Two circuit boards on a robot's deck switch 12 V at 20 A and need a guard against hands, tools and cables from above; two guards are needed a year, for indoor use. Taking the guard's centre on the deck as the origin, the boards are 104 mm long in x and 36 mm wide, centred at y = ±19 mm, with their tops 6.6 mm above the deck, and their relays and leads need 35 mm of free height. Battery plugs, whose tops reach 15 mm, are pulled by hand toward -x from sockets that end at x = -60 mm, load leads leave toward +x, and the 3 mm deck can be threaded anywhere beside the boards.

The plugs must come out with the guard in place, so its two end walls stop 22 mm above the deck, 7 mm over the plugs. The same gap at the other end lets the load leads out.

It is one blank of 1.9 mm 5052-H32, laser cut and bent six times: four walls down from the roof, and a foot outward from each long wall. The feet are 30 mm wide, with an M4 clearance hole 51 mm from the centre, beside the boards, where a driver reaches from above.

Outside it measures 122 x 84 x 45 mm. That leaves 43 mm of height inside, 7 mm beyond each board end and 3 mm beside them. The corners stay open by less than 6 mm, too narrow for a finger, so nothing needs welding.

The part in build123d (millimetres):

```python
"""Fuse cover."""

from build123d import *

T, R = 1.9, 2  # aluminium sheet and its inside bend radius
K = T + R  # from a wall's outside to the end of the bend
CLEAR = {2: 2.4, 2.5: 2.9, 3: 3.4, 4: 4.5, 5: 5.5}
FUSE_BOX = (122, 84, 45)
UP = (0, 0, 1)
DOWN = (0, 0, -1)


def at_x(x):
    """Sketch plane (y, z) that extrudes toward +x."""
    return Plane.YZ.offset(x)


def at_y(y):
    """Sketch plane (x, z) that extrudes toward -y."""
    return Plane.XZ.offset(-y)


def at_z(z):
    return Plane.XY.offset(z)


def pair(*points):
    """The points and their mirror images."""
    return [(side * u, v) for u, v in points for side in (-1, 1)]


def span(u0, u1, v0, v1, mode=Mode.ADD):
    with Locations(((u0 + u1) / 2, (v0 + v1) / 2)):
        Rectangle(abs(u1 - u0), abs(v1 - v0), mode=mode)


def holes(points, d):
    with Locations(*points):
        Circle(d / 2, mode=Mode.SUBTRACT)


def round_off(points, radius):
    """Fillets the sketch's corners at these points."""
    fillet([vertices().sort_by_distance((*p, 0))[0] for p in points], radius)


def bend(start, end, first, second):
    """A sheet's bend about the line from start to end; first and second point from it to the two walls."""
    start, end, first, second = map(Vector, (start, end, first, second))
    section = Face(Wire.make_polygon([start + first * R, end + first * R, end + first * K, start + first * K]))
    add(Solid.revolve(section, first.get_angle(second), Axis(start, first.cross(second))))


FUSE_BOX_FEET = [(0, side * (FUSE_BOX[1] / 2 + 9)) for side in (-1, 1)]

x, y, top = FUSE_BOX[0] / 2, FUSE_BOX[1] / 2, FUSE_BOX[2]
toe = FUSE_BOX_FEET[1][1] + 7
with BuildPart() as cover:
    with BuildSketch(at_z(top - T)):
        Rectangle(2 * (x - K), 2 * (y - K))
    extrude(amount=T)
    for side in (-1, 1):
        bend((K + 2 - x, side * (y - K), top - K), (x - K - 2, side * (y - K), top - K), (0, side, 0), UP)
        with BuildSketch(at_y(side * (y - T / 2))):
            span(K + 2 - x, x - K - 2, K, top - K)
        extrude(amount=T / 2, both=True)
        bend((-15, side * (y + R), K), (15, side * (y + R), K), (0, -side, 0), DOWN)
        with BuildSketch():
            span(-15, 15, side * (y + R), side * toe)
            round_off(pair((15, side * toe)), 3)
            holes(FUSE_BOX_FEET, CLEAR[4])
        extrude(amount=T)
        bend((side * (x - K), K + 2 - y, top - K), (side * (x - K), y - K - 2, top - K), (side, 0, 0), UP)
        with BuildSketch(at_x(side * (x - T / 2))):  # the leads leave under the end walls
            span(K + 2 - y, y - K - 2, 22, top - K)
            round_off(pair((y - K - 2, 22)), 2)
        extrude(amount=T / 2, both=True)

result = cover.part
```
